- One of two stub shafts on which a robot's upper arm swings in the fork of its lower arm. This one also carries the eye of a spring balancer.
- Datum: the outer face of the upper arm's hub; outward is positive.
- Hub: 60 mm bore, 50 mm deep, crossed by a 14 mm hole at −32. The space behind must stay free for cables.
- Fork bearing: 65 × 100 × 23 taper roller, from 20 to 43, set by an M65 × 2 nut. Lip seals run on 75 mm inside it and on 55 mm outside.
- Balancer bearing: 40 × 80 × 23, from 178 to 201, with an M40 × 1.5 nut; its seal runs on 55 mm.
- Loads: up to 46 kN at the fork bearing and 11.5 kN at the balancer's, both swinging.
- 400 a year.

Two bearings, two nuts and three seals on one overhung shaft call for a stepped piece that goes together from the outer end, each seat smaller than the last: 75, 65, 55 and 40 mm. It is turned on a centre from heat-treated 42CrMo4, and the seats and seal tracks are ground.

The shank measures 60.09 mm for a press fit and ends 2 mm short of the hub's inner face. A cross hole takes a pin that stops it from creeping out. If both loads add at the shank's mouth, 11.5 × 190 + 46 × 31.5 = 3.6 kN m, or 171 MPa in bending. At the step to 55 mm the balancer alone gives 11.5 × 132.5 = 1.5 kN m and 93 MPa; this step and the one to 40 mm get 1 mm fillets. So do the roots on both sides of the 75 mm collar: the one at the shank's mouth, under the full 171 MPa, and the one at 19, where 11.5 × 170.5 + 46 × 12.5 = 2.5 kN m give 94 MPa. Swinging loads can start a crack in a sharp root there; the 1 mm chamfer at the mouth of the hub's bore and the rounded corner of the taper bearing leave room for the fillets. The 65 mm shoulder lies at 19, which leaves the taper bearing 1 mm to be set by its nut.

CAD program (build123d, mm):

```python
"""Left elbow shaft."""

import math
from typing import NamedTuple
from build123d import *

LEAD_IN, CENTRE_HOLE = 1, 4
PRESS = 0.09
SETTING = 1  # room behind the cone of a taper roller bearing, into which its lock nut sets it
PITCH = {3: 0.5, 4: 0.7, 5: 0.8, 6: 1, 8: 1.25, 10: 1.5, 12: 1.75, 16: 2, 20: 2.5, 24: 3}
TAP_DRILL = {3: 2.5, 4: 3.3, 5: 4.2, 6: 5, 8: 6.8, 10: 8.5, 12: 10.2, 16: 14, 20: 17.5, 24: 21}
PIN_COLLAR = 55
PIN_SEAT = 40
PIN_END = 54
RACE_Z = 18
ELBOW_SHANK = 60
ELBOW_COLLAR = 75
ELBOW_SEAT = 65
ELBOW_RACE_Z = 20
ELBOW_W = 23
ELBOW_PIN_D = 14
ELBOW_PIN_Y = 63
ROOT_R = 1
BALANCER_Y = 255
UPPER_HUB_Y = 95
UPPER_SLOT = 45
X = Vector(1, 0, 0)
Z = Vector(0, 0, 1)
ON_FLOOR = (Align.CENTER, Align.CENTER, Align.MIN)


def section(points):
    """The half section of a round piece from corners (r, z) or (r, z, fillet), to revolve about Z."""
    face = Face(Wire.make_polygon([(p[0], 0, p[1]) for p in points]))
    for r, z, radius in (p for p in points if len(p) == 3):
        face = face.fillet_2d(radius, [face.vertices().sort_by_distance((r, 0, z))[0]])
    return face


def round_body(points, at=(0, 0, 0), out=Z):
    return Plane(at, z_dir=out) * Solid.revolve(section(points), 360, Axis.Z)


def stepped(steps, bore=0, lead=LEAD_IN):
    """Corners of a shaft or ring from steps (d, z0, z1), with a lead-in on every outer corner."""
    points = []
    for k, (d, z0, z1) in enumerate(steps):
        rises, falls = k == 0 or steps[k - 1][0] < d - 2 * lead, k == len(steps) - 1 or steps[k + 1][0] < d - 2 * lead
        points += [(d / 2 - lead, z0), (d / 2, z0 + lead)] if rises and lead else [(d / 2, z0)]
        points += [(d / 2, z1 - lead), (d / 2 - lead, z1)] if falls and lead else [(d / 2, z1)]
    r, z0, z1 = bore / 2, steps[0][1], steps[-1][2]
    return points + ([(r + lead, z1), (r, z1 - lead), (r, z0 + lead), (r + lead, z0)] if bore and lead else [(r, z1), (r, z0)])


class Cut(NamedTuple):
    """A machined feature: its mouth lies at a point and opens outward."""
    kind: str  # face, bore, lead-in, groove, spot, drill, ream or tap
    at: Vector
    out: Vector
    d: float
    depth: float = 0
    through: bool = False
    inner: float = 0  # what is already open in the middle of a face or bore; the inner diameter of a groove
    fine: float = 0  # the pitch of a fine thread
    runout: float = 2  # how much deeper than a reamer the drill goes

    @property
    def pitch(self):
        return self.fine or PITCH[self.d]

    @property
    def drill(self):
        return (self.d - self.fine if self.fine else TAP_DRILL[self.d]) if self.kind == "tap" else round(self.d - 0.3 * (self.kind == "ream"), 2)

    @property
    def drilled(self):
        return self.depth + (3 * self.pitch if self.kind == "tap" else self.runout if self.kind == "ream" else 0) * (not self.through)

    @property
    def place(self):
        return Plane(self.at, z_dir=self.out).location


def cuts(kind, points, out, d, depth=0, through=False, inner=0, fine=0):
    return [Cut(kind, Vector(p), Vector(out), d, depth, through, inner, fine) for p in points]


def cut_room(c):
    r = c.d / 2
    if c.kind == "groove":
        return round_body(stepped([(c.d, -c.depth, 0.5)], c.inner, 0), c.at, c.out)
    if c.kind in ("bore", "lead-in"):
        points = [(r + LEAD_IN, 0), (r, -LEAD_IN), (r, -c.depth), (0, -c.depth)]
    elif c.kind == "spot" or c.through:
        points = [(r, 0.5), (r, -c.depth), (0, -c.depth)]
    else:
        core = c.drill / 2
        points = [(r, 0.5), (r, -c.depth), (core, -c.depth), (core, -c.drilled), (0, -c.drilled - core * math.tan(math.radians(31)))]
    return round_body([(0, points[0][1]), *dict.fromkeys(points)], c.at, c.out)


def machine(features):
    """Takes a piece's machined features out of the part being built."""
    add([cut_room(c) for group in features.values() for c in group if c.kind != "face"], mode=Mode.SUBTRACT, clean=False)


def filleted(corners_rz, *roots):
    """The same corners, with a fillet in each root (d, z)."""
    return [(r, z, ROOT_R) if (2 * r, z) in roots else (r, z) for r, z in corners_rz]


ELBOW_NUT_Z = ELBOW_RACE_Z + ELBOW_W
ELBOW_STEPS = [(ELBOW_SHANK + PRESS, 2 + UPPER_SLOT - UPPER_HUB_Y, 0), (ELBOW_COLLAR, 0, ELBOW_RACE_Z - SETTING), (ELBOW_SEAT, ELBOW_RACE_Z - SETTING, ELBOW_NUT_Z + 14)]
BALANCER_SEAT = BALANCER_Y - UPPER_HUB_Y
LEFT_SHAFT = filleted(stepped(ELBOW_STEPS + [(PIN_COLLAR, ELBOW_NUT_Z + 14, BALANCER_SEAT + RACE_Z), (PIN_SEAT, BALANCER_SEAT + RACE_Z, BALANCER_SEAT + PIN_END)]), (ELBOW_SHANK + PRESS, 0), (ELBOW_SEAT, ELBOW_RACE_Z - SETTING), (PIN_COLLAR, ELBOW_NUT_Z + 14), (PIN_SEAT, BALANCER_SEAT + RACE_Z))
ELBOW_SHAFT_CUTS = {"cross pin": cuts("ream", [(ELBOW_SHANK / 2 + 1, 0, ELBOW_PIN_Y - UPPER_HUB_Y)], X, ELBOW_PIN_D, ELBOW_SHANK + 2, True)}
corners_rz = LEFT_SHAFT
features = ELBOW_SHAFT_CUTS
centre = True

with BuildPart() as p:
    revolve(section(corners_rz), Axis.Z)
    if centre:
        with Locations((0, 0, max(q[1] for q in corners_rz) - CENTRE_HOLE)):
            Cone(0, CENTRE_HOLE * math.tan(math.radians(30)), CENTRE_HOLE, align=ON_FLOOR, mode=Mode.SUBTRACT)
    if features:
        machine(features)

result = p.part
```
